- Seals the lid of the bag compartment in a robot vacuum's emptying base, 500,000 a year.
- The compartment's rim: a rounded rectangle, 130 × 252.5 with 10 mm corners, taken as the datum line. The flat top reaches 3 inside this line, and on beyond it outside.
- The lid's flat underside is 4.5 above the rim when shut. The gasket stays on the lid when it opens.
- On the lid, hard stops begin 2 outside the line, and stiffening ribs 5.5 inside it, or 4.95 at two of the corners. Two hinge notches, each 14.6 long, cut through the lid from 1 outside the line.
- Only the lid's own weight and two pairs of small magnets, 6 × 5 mm, at the edge opposite its hinge press it shut, until the fan starts.
- The fan then draws up to 18 kPa. The stops let the lid sink by only 0.2 more.
- Fine dust; opened every few weeks for three years.

There is little force to close the lid, so the seal has to be soft, and the flat faces let it be cut from sheet. I use a very soft closed-cell foam, die-cut as one closed ring with no joint to leak. Open cells would let air through at 18 kPa. The sheet may take at most 5 kPa to squeeze by 30%: on the 3,420 mm² that bear on the rim that is 17 N, of which the hinge takes half and each pair of magnets about 4 N. Neodymium magnets of this size hold about twice that. Common sponge rubber, at 14 to 35 kPa, would push the lid open.

It is 6.4 mm thick in a 4.5 mm gap, a squeeze of 30%. That leaves 1.9 mm to take up warp in two large mouldings. The lid's stops limit the squeeze to about a third, so the fan can't flatten the foam for good.

The ring is 6.2 mm wide. It reaches 1.6 mm outside the datum line, 0.4 short of the stops, and 4.6 inside it, 0.9 short of the ribs, or 0.35 at two of the corners. Of the ring's width, 4.6 mm bears on the rim and 1.6 overhangs the compartment. At the hinge notches the ring's outer 0.6 mm has no lid above it, which still leaves 4 mm pressed on the rim. The corners follow the rim's, so the width stays even all round. It is glued to the lid's underside.

The model, in CadQuery:

```python
"""Lid gasket. The rim's datum line runs from x = 106 to 236 and from y = -104 to 148.5; the foam is drawn unsqueezed, up from z = 0."""

import cadquery as cq

TUB = (106, 236, -104, 28)
LID_GASKET_T = 6.4


def well_plan(grow=0):
    x0, x1, y0, _ = TUB
    y1 = 148.5
    return (
        cq.Sketch()
        .push([((x0 + x1) / 2, (y0 + y1) / 2)])
        .rect(x1 - x0 + 2 * grow, y1 - y0 + 2 * grow)
        .reset()
        .vertices()
        .fillet(10 + grow)
        .reset()
    )


thickness = LID_GASKET_T

outer = cq.Workplane("XY").placeSketch(well_plan(1.6)).extrude(thickness)
inner = cq.Workplane("XY").placeSketch(well_plan(-4.6)).extrude(thickness)

result = outer.cut(inner)
```
